- This part ties the gear case of a model buggy to its chassis plate, stops the battery from sliding back and holds up the rear of the body shell.
- Datum: x rearward from the front axle, z from the ground, y from the centre plane.
- Plate: top at z = 15, 2.2 mm holes at x = 123, y = ±6.5.
- Gear case: a 4.4 mm wide slot on the centre plane, crossed by a 2 mm screw at x = 149.0, z = 41.1.
- Battery: reaches back to x = 120.5, up to z = 32.
- Motor: 20 mm diameter, lying across the centre plane at x = 138.7, z = 28.0.
- Shell: 0.8 mm skin, underside at z = 47.0, 3.7 mm hole at x = 144.5. A 0.8 mm wire clip lies fore and aft, its axis 0.65 mm above the skin.
- Load: 20 N on the shell's support.
- 20,000 a year.

The motor blocks the straight line from plate to gear case, so the brace goes up behind the battery and over the top. Its leg starts 0.2 mm behind the battery. The underside of the arch is at z = 39.2, which clears the motor by 1.2 mm.

PA6-GF30 lets one moulding combine strut, battery stop and body post. It is moulded on its side at 4.4 mm thick, which fits the slot in the gear case; slides core the holes in foot and post. The foot widens to 18 mm to take two screws.

The shell rests on a shoulder at z = 47.0. A 3.4 mm post passes through it, with a 1 mm cross hole for the clip.

With 20 N down at the post, the arch just ahead of it, 4.4 mm high, sees 20 × 4.5 × 17.5 / 26 = 61 Nmm. On 14.2 mm³ that is about 4 MPa.

CAD program (CadQuery, mm):

```python
"""Arched brace."""

import math
import cadquery as cq

WHEELBASE = 180
TYRE_R = 28
ANTI_SQUAT = 6
DRAFT = 1
SIDES = (1, -1)
PILOT = 1.7
CLEAR = 2.2
TAIL = cq.Location((WHEELBASE, 0, TYRE_R), (0, ANTI_SQUAT, 0))
CASE_SCREW = (-32.2, 0, 9.8)
FLOOR = 15
ARCH_FOOT = cq.Vector(123, 6.5, FLOOR)
SKIN = 0.8
REAR_POST = cq.Vector(144.5, 0, 47.8)
POST_HOLE = 3.7
CLIP_RISE = 0.65


def slab(sketch, half, draft=DRAFT):
    """Extrudes a sketch both ways from the parting plane."""
    return sketch.extrude(half, taper=draft).mirror("XZ", union=True)


def section(plane, width):
    """The drafted cross-section of the arch, widest at the parting plane."""
    w = width / 2
    slim = w - ARCH_HALF * math.tan(math.radians(DRAFT))
    return cq.Workplane(plane).polyline([
        (-w, 0), (-slim, -ARCH_HALF), (slim, -ARCH_HALF),
        (w, 0), (slim, ARCH_HALF), (-slim, ARCH_HALF),
    ]).close()


def along_x(x, z):
    return cq.Plane(origin=(x, 0, z), xDir=(0, 0, 1), normal=(1, 0, 0))


def body_post(at):
    """The post that stands through the shell at a place of its top face."""
    r = POST_HOLE / 2 - 0.15
    return (
        cq.Workplane("XZ", origin=at.toTuple())
        .moveTo(0, -2 * SKIN)
        .lineTo(r, -2 * SKIN)
        .lineTo(r, 3 - 1.4)
        .tangentArcPoint((r - 1.4, 3), relative=False)
        .lineTo(0, 3)
        .close()
        .revolve(360, (0, 0), (0, 1))
    )


ARCH_EYE, ARCH_HALF = cq.Vector(*(TAIL * cq.Location(CASE_SCREW)).toTuple()[0]), 2.2

x, seat = ARCH_FOOT.x, REAR_POST.z - SKIN
bend = 10.2  # radius of the arch's centreline
bend_x, bend_z = x + bend, 41.4 - bend

# Leg, bend and top bar; the leg starts inside the foot
leg = section(cq.Plane(origin=(x, 0, FLOOR + 1)), 4.4).extrude(bend_z - FLOOR - 1)
elbow = section(cq.Plane(origin=(x, 0, bend_z)), 4.4).revolve(90, (bend, 0), (bend, 1))
bar = section(along_x(bend_x, 41.4), 4.4).extrude(144 - bend_x)
tail = section(along_x(144, 41.2), 4).extrude(ARCH_EYE.x - 144)

# Seat under the body post
boss = slab(
    cq.Workplane("XZ").polyline([
        (REAR_POST.x - 5.2, 40.2), (REAR_POST.x + 2.8, 40.2),
        (REAR_POST.x + 2.8, seat), (REAR_POST.x - 2.8, seat),
    ]).close(),
    ARCH_HALF,
)
eye = slab(cq.Workplane("XZ").center(ARCH_EYE.x, ARCH_EYE.z).circle(4.6 / 2), ARCH_HALF)
foot = slab(cq.Workplane("XZ").center(x, FLOOR + 7.8 / 2).rect(4.6, 7.8), ARCH_FOOT.y + 2.5, 0.5)

part = (
    leg.union(elbow)
    .union(bar)
    .union(tail)
    .union(boss)
    .union(eye)
    .union(foot)
    .union(body_post(REAR_POST))
)

clip_bore = (
    cq.Workplane("YZ", origin=(REAR_POST.x - 2, 0, REAR_POST.z + CLIP_RISE))
    .circle(1 / 2)
    .extrude(4)
)
eye_bore = cq.Workplane("XZ", origin=(ARCH_EYE.x, 3, ARCH_EYE.z)).circle(CLEAR / 2).extrude(6)
foot_bores = (
    cq.Workplane("XY", origin=(x, 0, FLOOR))
    .pushPoints([(0, s * ARCH_FOOT.y) for s in SIDES])
    .circle(PILOT / 2)
    .extrude(6.8)
)

result = part.cut(clip_bore).cut(eye_bore).cut(foot_bores)
```
